A moulded plastic rotor for a 3,000 rpm bench centrifuge needs a core that centres it on the motor shaft and lets users take it off for washing. Taking the rotor's foot as datum, the 4 mm shaft has a flat 1.5 mm from its axis and ends at z 13 with a 0.8 mm chamfer, and that end must set the rotor's height; an M3 x 5 set screw at z 3.8 bears on the flat and is tightened to 250 N mm, at times 400. The plastic is moulded on, 14.6 mm across at the foot and about 12 mm near its top at z 20, and the mould must find the screw's thread by angle; the yearly need is 10,000.

Free-cutting brass C360, turned from bar, gives an accurate bore and a thread that survives repeated loosening.

The bore is reamed to 4 mm H7 for 12.5 mm and has a flat floor at 13 mm. The shaft's end rests on that floor, and its chamfer keeps it clear of the corner the reamer leaves.

The 11 mm collar is there for the thread: it leaves 3.5 mm of wall. At 250 N mm the screw pushes with about 250 / (0.2 x 3) = 417 N. Over roughly 23 mm² of thread that is 18 MPa, and 29 MPa at 400 N mm, which is light for brass.

Above 7.5 mm the hub narrows to an 8 mm knurled spigot, 10 mm long. The knurl carries the torque, the shoulder takes the push when the rotor is fitted, and about 2 mm of plastic remains round the top. A 1.5 mm blind hole in the foot, opposite the thread, lets a dowel in the mould set the angle.

CAD program (CadQuery, mm):

```python
"""Hub."""

import cadquery as cq

SHAFT_D = 4
HUB_D, HUB_COLLAR, KNURL_D, HUB_H, GRUB_Z = 11, 7.5, 8, 17.5, 3.8
HUB_BORE, HUB_DRILL_D, HUB_REAMED = 13, 3.8, 12.5
INDEX_D, INDEX_DEPTH, INDEX_AT = 1.5, 2, (-3.9, 0)  # a dowel in the rotor's mould sets the angle of the thread
GRUB = cq.Workplane("YZ", origin=(0, 0, GRUB_Z))  # the set screw's thread runs out along +X


def hub_blank():
    """The hub's outside: a collar and a knurled spigot."""
    return (
        cq.Workplane("XY")
        .circle(HUB_D / 2)
        .extrude(HUB_COLLAR)
        .union(cq.Workplane("XY").circle(KNURL_D / 2).extrude(HUB_H))  # the knurl is drawn plain
        .faces(">Z")
        .edges()
        .chamfer(0.5)
    )


blank = hub_blank()

# reamed H7; the shaft's chamfered end bears on the flat floor
bore = (
    cq.Workplane("XZ")
    .polyline([(0, 0), (SHAFT_D / 2 + 0.4, 0), (SHAFT_D / 2, 0.4), (SHAFT_D / 2, HUB_REAMED), (HUB_DRILL_D / 2, HUB_REAMED),
               (HUB_DRILL_D / 2, HUB_BORE), (0, HUB_BORE)])
    .close()
    .revolve(360, (0, 0), (0, 1))
)
grub_hole = GRUB.circle(1.5).extrude(HUB_D)
index_hole = cq.Workplane("XY").moveTo(*INDEX_AT).circle(INDEX_D / 2).extrude(INDEX_DEPTH)

hub = blank.cut(bore).cut(grub_hole).cut(index_hole)

result = hub
```
